- Chassis of a submerged pool cleaner; 20,000 a year. Millimetres: x rearward and y sideways from the robot's middle, z from the pool floor.
- Side frames: inner faces at y ±151.5; screw seats at y ±165, at (x, z) (−126, 55), (−70, 98), (−70, 30), (108, 66), (108, 30).
- Motor unit, lowered from above: feet at x −66 and −22, y ±92, z 28; shaft housings 28.5 across at (x, z) (−132, 90), reaching y ±150.5.
- Upper shell: six posts at x −96, −5, 86, y ±140, ending at z 112.5; bumper at z 122.
- Basket: its inlet, 26 × 160 at x 75, has its roof's underside at z 42.
- Rollers: radius 41.5 at (−187, 40), 43.5 at (193, 42).
- Four drain flaps, 36 across, at x 127, y ±35 and ±95; 15 cm² in all.
- Lifted full, the shell is pulled up with 330 N at x −195. The pump sucks on the hull, so leaks bypass the filter. Sun, chlorine, sand.

One open box has to tie frames, motor unit and shell together, so I mould it in ASA with 2.5 mm walls. The belly lies at z 15. Side bosses reach out to the frame seats and take 4.2 screws; slides in the mould form them.

The shaft slots are 29.6 wide and open at the top, so the motor unit drops straight in. Rims round them end 0.2 short of the frames, which nearly shuts these leaks. Wells under the four feet raise the screw heads above the belly, and their 5.2 holes let the unit shift until it is centred.

Six side niches give shelves for the shell's posts, with screws from below. Taken about the rear pair, the front pair holds 330 × 281 / 182 = 510 N, or 255 N a screw. The roller housings keep 3 mm round the fins. The inlet rises as a collar to z 41.7, just under the basket's inlet roof. Each drain has six 9 mm holes round a spigot for its flap: 24 holes, 15 cm². Upright ribs run round nose and tail.

The part in FreeCAD (millimetres):

```python
"""Tub."""

import math
import FreeCAD as App
import Part
from FreeCAD import Vector

WALL = 2.5
DRAFT, PIN_DRAFT = 0.7, 0.55  # degrees: on walls, and on pins, seats and teeth
SLOPE = math.tan(math.radians(DRAFT))
SIDES = (-1, 1)
PILOT = {2.9: 2.3, 3.5: 2.8, 4.2: 3.4}
CLEAR = {2.9: 3.2, 3.5: 3.8, 4.2: 4.5}
BOSS = {2.9: 6.2, 3.5: 7.4, 4.2: 9.0}
WELL = {2.9: 7.0, 3.5: 8.5, 4.2: 10.0}
FRONT_AXLE = (-163, 72)
REAR_AXLE = (193, 42)
MODULE = 2
RING_TEETH, DRIVE_TEETH, BRUSH_TEETH = 54, 18, 14
DRIVE_ANGLE, BRUSH_ANGLE = 30, 233  # where the pinions stand in the ring gear, from +x toward +z


def in_ring(teeth, angle):
    reach = MODULE * (RING_TEETH - teeth) / 2
    return FRONT_AXLE[0] + reach * math.cos(math.radians(angle)), FRONT_AXLE[1] + reach * math.sin(math.radians(angle))


DRIVE_AXLE = in_ring(DRIVE_TEETH, DRIVE_ANGLE)
BRUSH_AXLE = in_ring(BRUSH_TEETH, BRUSH_ANGLE)
TRACK_Y = 158
FRAME_IN = -6.5
FRAME_SCREWS = ((-126, 55), (-70, 98), (-70, 30), (108, 66), (108, 30))
FRAME_SEAT = 7
BRUSH_BITE, BRUSH_GAP = 1.5, 3  # the fins stand proud of the tracks, and bend on the floor; their room in the tub
BRUSH_R, REAR_BRUSH_R = round(BRUSH_AXLE[1]) + BRUSH_BITE, REAR_AXLE[1] + BRUSH_BITE
TUB_FLOOR, BAND_FOOT, TUB_TOP = 15, 97, 122
TUB_FRONT, TUB_REAR, TUB_HALF, TUB_CORNER, TUB_CROWN, BAND_LEAN = -188, 185, 151, 60, 700, 6.5
BAND_RIBS, BAND_PITCH, BAND_RIB = 61, 5.3, (3.2, 2.4)  # ribs at the tail, and four fewer at the nose; their width and height
POST_XS, POST_Y, SHELF_Z, NICHE = (-96, -5, 86), 140, 110, (22, 130)  # the six shell screws
INLET_X, INLET = 75, (26, 160)
DRAINS = ((127, 35), (127, 95))
DRAIN_SHEET = 1
DRAIN_HOLES, DRAIN_HOLE, DRAIN_CIRCLE = 6, 9, 21.4
DRAIN_SPIGOT = 6.5
FLAP_SQUEEZE = 0.15
SLOT_HALF, SLOT_RIM = 14.8, 18  # the slots that the motor case's bosses drop into
BASKET_WALL = 2
CHIMNEY_Z = 44
FEET, FOOT_Z, FOOT_HOLE = ((-66, 92), (-22, 92)), 28, 5.2  # wide holes: the side frames locate the unit


def both(places):
    return [(x, side * y) for x, y in places for side in SIDES]


def polar(radius, angle):
    return Vector(radius * math.cos(angle), radius * math.sin(angle), 0)


def peg(d, z0, z1, at=(0, 0), draft=DRAFT):
    """A round boss or core, d across at z0 and narrowing toward z1."""
    base, way, height = Vector(at[0], at[1], z0), Vector(0, 0, z1 - z0), abs(z1 - z0)
    if not draft:
        return Part.makeCylinder(d / 2, height, base, way)
    return Part.makeCone(d / 2, d / 2 - height * math.tan(math.radians(draft)), height, base, way)


def rod(d, z0, z1, at=(0, 0)):
    return peg(d, z0, z1, at, 0)


def lifted(shape, z):
    return shape.translated(Vector(0, 0, z))


def ruled(*outlines):
    return Part.makeLoft(list(outlines), True, True)


def prism(outline, z0, z1):
    return Part.Face(lifted(outline, z0)).extrude(Vector(0, 0, z1 - z0))


def tapered(outline, z0, z1, inset=0, draft=DRAFT):
    """outline(inset) at z0, narrowing toward z1."""
    return ruled(lifted(outline(inset), z0), lifted(outline(inset + abs(z1 - z0) * math.tan(math.radians(draft))), z1))


def polygon(points):
    return Part.makePolygon([Vector(p) for p in [*points, points[0]]])


def faceted(lower, upper):
    """The solid between two polygons whose sides are parallel in pairs."""
    sides = [Part.Face(polygon([a, b, d, c])) for a, b, c, d in zip(lower, lower[1:] + lower[:1], upper, upper[1:] + upper[:1])]
    return Part.Solid(Part.Shell([Part.Face(polygon(lower)), Part.Face(polygon(upper)), *sides]))


def rib(x0, x1, y0, y1, z0, z1, draft=DRAFT):
    (x0, x1), (y0, y1), lean = sorted((x0, x1)), sorted((y0, y1)), abs(z1 - z0) * math.tan(math.radians(draft))
    return faceted(*([(x0 + i, y0 + i, z), (x1 - i, y0 + i, z), (x1 - i, y1 - i, z), (x0 + i, y1 - i, z)] for i, z in ((0, z0), (lean, z1))))


def rounded(front, rear, half, r, inset=0):
    """A rectangle about the x axis with round corners."""
    front, rear, half, r = front + inset, rear - inset, half - inset, r - inset
    corners = [((rear - r, half - r), 0), ((front + r, half - r), 90), ((front + r, r - half), 180), ((rear - r, r - half), 270)]
    arcs = [[Vector(x, y, 0) + polar(r, math.radians(a + k)) for k in (0, 45, 90)] for (x, y), a in corners]
    edges = []
    for arc, after in zip(arcs, arcs[1:] + arcs[:1]):
        edges += [Part.Arc(*arc).toShape(), Part.makeLine(arc[2], after[0])]
    return Part.Wire(edges)


def below(z):
    return Part.makeBox(1000, 1000, 400, Vector(-500, -500, z - 400))


def sideways(at, side):
    """The place of a piece whose z points out of that side of the robot."""
    return App.Placement(Vector(at[0], 0, at[1]), App.Rotation(Vector(1, 0, 0), -90 * side))


def pin(d, z0, z1, at=(0, 0)):
    return peg(d, z0, z1, at, PIN_DRAFT)


def pilot(screw, mouth, end, at=(0, 0)):
    return pin(PILOT[screw], mouth, end, at)


def boss(screw, root, end, at):
    return peg(BOSS[screw] + 2 * abs(end - root) * SLOPE, root, end, at)


def brush_housing(axle, radius):
    """The hollow in the tub in which a roller turns."""
    (x, z), r, way = axle, radius + BRUSH_GAP, -math.copysign(1, axle[0])
    lean, half = math.radians(3), 300
    inner = Vector(x + way * r * math.cos(lean), -half, z + r * math.sin(lean))
    middle = Vector(x + way * r * math.sqrt(0.5), -half, z + r * math.sqrt(0.5))
    top = Vector(x, -half, z + r)
    arc = Part.Arc(inner, middle, top).toShape()
    lines = Part.makePolygon([
        top,
        Vector(x - way * 60, -half, z + r),
        Vector(x - way * 60, -half, 0),
        Vector(inner.x + way * inner.z * math.tan(lean), -half, 0),
        inner,
    ])
    return Part.Face(Part.Wire([arc, *lines.Edges])).extrude(Vector(0, 2 * half, 0))


def inlet_plan(inset):
    return rounded(INLET_X - INLET[0] / 2, INLET_X + INLET[0] / 2, INLET[1] / 2, 8, inset)


def tub_arcs(way):
    """Centre of the crown and of the corner at the front (-1) or the rear (1), and the angle at which they meet."""
    crown = (TUB_FRONT if way < 0 else TUB_REAR) - way * TUB_CROWN
    angle = math.asin((TUB_HALF - TUB_CORNER) / (TUB_CROWN - TUB_CORNER))
    return crown, crown + way * (TUB_CROWN - TUB_CORNER) * math.cos(angle), angle


def on_tub(way, run, inset=0):
    """A point of the tub's rim, run along it from the middle of an end."""
    (crown, corner, meet), side = tub_arcs(way), math.copysign(1, run)
    if abs(run) <= TUB_CROWN * meet:
        at = polar(TUB_CROWN - inset, abs(run) / TUB_CROWN)
        return Vector(crown + way * at.x, side * at.y, 0)
    at = polar(TUB_CORNER - inset, meet + (abs(run) - TUB_CROWN * meet) / TUB_CORNER)
    return Vector(corner + way * at.x, side * (TUB_HALF - TUB_CORNER + at.y), 0)


def tub_plan(inset):
    meet = tub_arcs(1)[2]
    crown, corner = TUB_CROWN * meet, TUB_CORNER * (math.pi / 2 - meet)
    spans, edges = ((-crown - corner, -crown), (-crown, crown), (crown, crown + corner)), []
    for way in SIDES:
        edges += [Part.Arc(*(on_tub(way, way * run, inset) for run in (a, (a + b) / 2, b))).toShape() for a, b in spans]
        edges.append(Part.makeLine(on_tub(way, way * (crown + corner), inset), on_tub(-way, way * (crown + corner), inset)))
    return Part.Wire(edges)


def tub_body(inset=0):
    """The tub as a solid; with an inset, the surface that lies so far inside its walls."""
    hollows = [brush_housing(BRUSH_AXLE, BRUSH_R + inset), brush_housing(REAR_AXLE, REAR_BRUSH_R + inset)]
    hollows += [rib(x - NICHE[0] / 2 - inset, x + NICHE[0] / 2 + inset, side * (NICHE[1] - 1 - inset), side * 170, 0, SHELF_Z + inset) for x in POST_XS for side in SIDES]
    hollows += [peg(WELL[4.2] + 2 + 2 * inset, TUB_FLOOR - 1, FOOT_Z - WALL + inset, at, 3) for at in both(FEET)]
    hollows.append(tapered(inlet_plan, TUB_FLOOR - 1, CHIMNEY_Z - BASKET_WALL - 0.3 - WALL + inset, -3 - inset, 3))
    levels = ((BAND_LEAN + 1, TUB_FLOOR + inset), (BAND_LEAN, BAND_FOOT), (0, TUB_TOP))
    return ruled(*(lifted(tub_plan(lean + inset), z) for lean, z in levels)).cut(hollows)


DRAIN_SEAT = TUB_FLOOR - DRAIN_SHEET * (1 - FLAP_SQUEEZE)


def band_ribs():
    """The upright ribs round nose and tail, evenly spaced along the tub's rim."""
    ribs = []
    for way in SIDES:
        for k in range(BAND_RIBS):
            run, sections = (k - (BAND_RIBS - 1) / 2) * BAND_PITCH, []
            if way < 0 and on_tub(way, run).x > DRIVE_AXLE[0] - SLOT_RIM - 4:  # they end at the rims of the slots, behind the tracks
                continue
            out = on_tub(way, run, -1) - on_tub(way, run)
            along = Vector(-out.y, out.x, 0)
            for lean, z, size in ((BAND_LEAN, BAND_FOOT + 0.5, 0.8), (0, TUB_TOP, 1)):
                at, width, height = on_tub(way, run, lean) + Vector(0, 0, z), BAND_RIB[0] * size, BAND_RIB[1] * size
                sections.append([
                    at - along * (width * 0.55) - out * (0.7 * size),
                    at - along * (width * 0.3) + out * height,
                    at + along * (width * 0.3) + out * height,
                    at + along * (width * 0.55) - out * (0.7 * size),
                ])
            ribs.append(faceted(*sections))
    return ribs


def shaft_slots():
    x, z = DRIVE_AXLE
    slots = []
    for side in SIDES:
        y = side * 125
        slot = polygon([(x - SLOT_HALF, y, z - SLOT_HALF), (x + SLOT_HALF, y, z - SLOT_HALF), (x + SLOT_HALF + 0.6, y, TUB_TOP + 1), (x - SLOT_HALF - 0.6, y, TUB_TOP + 1)])
        slots.append(Part.Face(slot).extrude(Vector(0, side * 35, 0)))
    return slots


def slot_rims():
    """They reach out to the side frames, which shut the slots against the pump's suction."""
    return [rib(-SLOT_RIM, SLOT_RIM, side * SLOT_RIM, -side * 45, 132, TRACK_Y + FRAME_IN - 0.2).transformed(sideways(DRIVE_AXLE, side).toMatrix()).common(below(TUB_TOP)) for side in SIDES]


drains, seat = both(DRAINS), TRACK_Y + FRAME_SEAT
frame_places = [sideways(at, side).toMatrix() for at in FRAME_SCREWS for side in SIDES]

tub = tub_body()
tub = tub.fuse([boss(4.2, 138, seat, (0, 0)).transformed(place) for place in frame_places] + slot_rims())
tub = tub.cut(tub_body(WALL))
tub = tub.cut([pilot(4.2, seat, seat - 20).transformed(place) for place in frame_places])
tub = tub.fuse([boss(3.5, TUB_FLOOR + 1, TUB_FLOOR + 10.5, at) for at in drains] + [peg(DRAIN_SPIGOT, TUB_FLOOR, DRAIN_SEAT, at) for at in drains])

drain_holes = []
for x, y in drains:
    for k in range(DRAIN_HOLES):
        hole = rod(DRAIN_HOLE, TUB_FLOOR, TUB_FLOOR + WALL, (DRAIN_CIRCLE / 2, 0))
        hole = hole.rotated(Vector(0, 0, 0), Vector(0, 0, 1), 30 + k * 360 / DRAIN_HOLES)
        drain_holes.append(hole.translated(Vector(x, y, 0)))
tub = tub.cut(drain_holes)

tub = tub.cut([pilot(3.5, DRAIN_SEAT, TUB_FLOOR + 8.5, at) for at in drains])
tub = tub.cut([rod(FOOT_HOLE, TUB_FLOOR, FOOT_Z, at) for at in both(FEET)])
tub = tub.cut([rod(CLEAR[4.2], SHELF_Z, SHELF_Z + WALL, at) for at in both((x, POST_Y) for x in POST_XS)])
tub = tub.cut([prism(inlet_plan(0.5), TUB_FLOOR, CHIMNEY_Z), *shaft_slots()])
tub = tub.fuse(band_ribs())

result = tub.removeSplitter()
Part.show(result)
```
